Design the upright of a forklift's fixed mast, left and right alike, 300 a year. Heights are from the ground with the mast upright; x is from the truck's middle, y forward of the front axle.

It stands on a foot plate at z = 125.4 and is continued from z = 1,900 by a separate head piece of the same section. A pivot stub with a 25 mm spigot sits on its outer face, x = 330, at y = 172, z = 228.5. The frame begins at x = 340. Cross ties and the tilt cylinder's lugs (x = 273 to 321, z = 385 to 525) are welded to its rear at y = 108.5.

Inside it runs a roller of the moving mast, 94.8 in diameter, from x = 272 to 312, centred on y = 172. A small side roller bears on the inner face at x = 314. The moving mast's own upright begins at x = 267, and a bar on it reaches out to x = 311 between y = 128 and 147.

With 1,600 kg at full height and no tilt, each upright carries 6.4 kN m of bending and 20 kN from the roller. The rollers run on greased steel.

The upright is both beam and roller track, and rolled mast channel in S355 is made for that. The section is 127 × 57.15 with 15.875 mm walls. Between its flanges are 95.25 mm, so the 94.8 roller runs with 0.45 of play and no machined track.

Its moment of inertia is about 6.8 million mm⁴. A moment of 6.4 kN m then gives 6.4 × 10⁶ / 106,800 = 60 MPa, which leaves room for shocks and forward tilt. The flanges end at x = 273, so they cover almost the whole roller and still pass the moving upright with 6 mm to spare.

Because the head is a separate piece, this one needs only sawing, drilling and a bevel: it is 1,774.6 mm long, with a square foot. The head is butt-welded on and ground flush, and on a square top end with only a 0.3 mm edge break the weld wouldn't go through the 15.875 mm wall. So the top end has a 30° bevel round its outside, 13.875 mm deep and 8 mm high, down to a 2 mm root face; a run from inside then closes the root. The same bevel on the head's lower end is asked of the head's designer. The single 25 mm hole lies in the middle of the web, where bending stress is near zero. The stub's spigot fills it and can be dressed flush for the side roller.

The model, in build123d:

```python
"""Outer channel: one upright of the fixed mast.

The origin lies at its foot, on the middle of its outer face: 330 from the truck's middle, y = 172 and z = 125.4 in the brief.
Here z points up, y toward the truck's middle, and x lies fore and aft.
"""

from collections import namedtuple
from build123d import *

T25 = 25.4
EDGE_BREAK = 0.3  # on the cut and sawn edges that a hand meets
Section = namedtuple("Section", "w h wall r")  # hollow sections and channels
AXLE_Z = 228.5
BELLY_Z = 100
MAST_CHANNEL = Section(127, 57.15, 15.875, 0)
MAST_FOOT = BELLY_Z + T25
STUB_SPIGOT_D = 25
CHANNEL_HEAD_Z = 1900  # the outer channel's milled head is butt-welded on and ground flush
BEVEL, ROOT_FACE = 30, 2  # for that weld: degrees off the square end, and the flat left along the inside
ADD, CUT = Mode.ADD, Mode.SUBTRACT
CENTRE = [(0, 0)]


def outline(points, plane=Plane.XY):
    """A closed sketch through (u, v) or (u, v, corner radius)."""
    turn = sum(a[0] * b[1] - b[0] * a[1] for a, b in zip(points, points[1:] + points[:1]))
    with BuildSketch(plane) as sketch:
        Polygon(*[p[:2] for p in (points if turn > 0 else points[::-1])], align=None)
        for u, v, radius in (p for p in points if len(p) == 3 and p[2]):
            fillet(sketch.vertices().sort_by_distance((u, v, 0))[0], radius)
    return sketch.sketch


def symmetric(half):
    """A whole outline from its right half."""
    return half + [(-p[0], *p[1:]) for p in reversed(half) if p[0]]


def posts(d, z0, z1, at=CENTRE, plane=Plane.XY, mode=ADD):
    """Cylinders square to a plane."""
    with Locations(*[plane.location * Pos(u, v, (z0 + z1) / 2) for u, v in at]):
        Cylinder(d / 2, z1 - z0, mode=mode)


def holes(d, z0, z1, at=CENTRE, plane=Plane.XY):
    posts(d, z0, z1, at, plane, CUT)


def dress(piece, axis=Axis.Z, circles=False):
    """Breaks the edges round the first flat face along an axis: here the sawn foot, since the top end is bevelled for its weld."""
    foot = piece.faces().filter_by(GeomType.PLANE).sort_by(axis)[0]
    chamfer([edge for edge in foot.edges() if circles or not edge.is_closed], EDGE_BREAK)


def channel(size, length):
    """A length of channel along z: its back lies on y = 0, its legs point to +y."""
    w, h, t = size.w / 2, size.h, size.wall
    extrude(outline(symmetric([(w, 0), (w, h), (w - t, h), (w - t, t)])), length)


def web_holes(at):
    holes(STUB_SPIGOT_D, -MAST_CHANNEL.wall, 0, at, Plane.XZ)


def weld_bevel(size, length):
    """Bevels a channel's upper end from outside, on its back and both flanges, down to the root face."""
    depth = size.wall - ROOT_FACE
    x = size.w / 2 - depth
    for place in (Pos(0, depth, length) * Rot(BEVEL, 0, 0), Pos(x, 0, length) * Rot(0, BEVEL, 0), Pos(-x, 0, length) * Rot(0, -BEVEL, 0)):
        split(bisect_by=Plane(place), keep=Keep.BOTTOM)


with BuildPart() as part:
    channel(MAST_CHANNEL, CHANNEL_HEAD_Z - MAST_FOOT)
    web_holes([(0, AXLE_Z - MAST_FOOT)])
    dress(part)
    weld_bevel(MAST_CHANNEL, CHANNEL_HEAD_Z - MAST_FOOT)

result = part.part
```
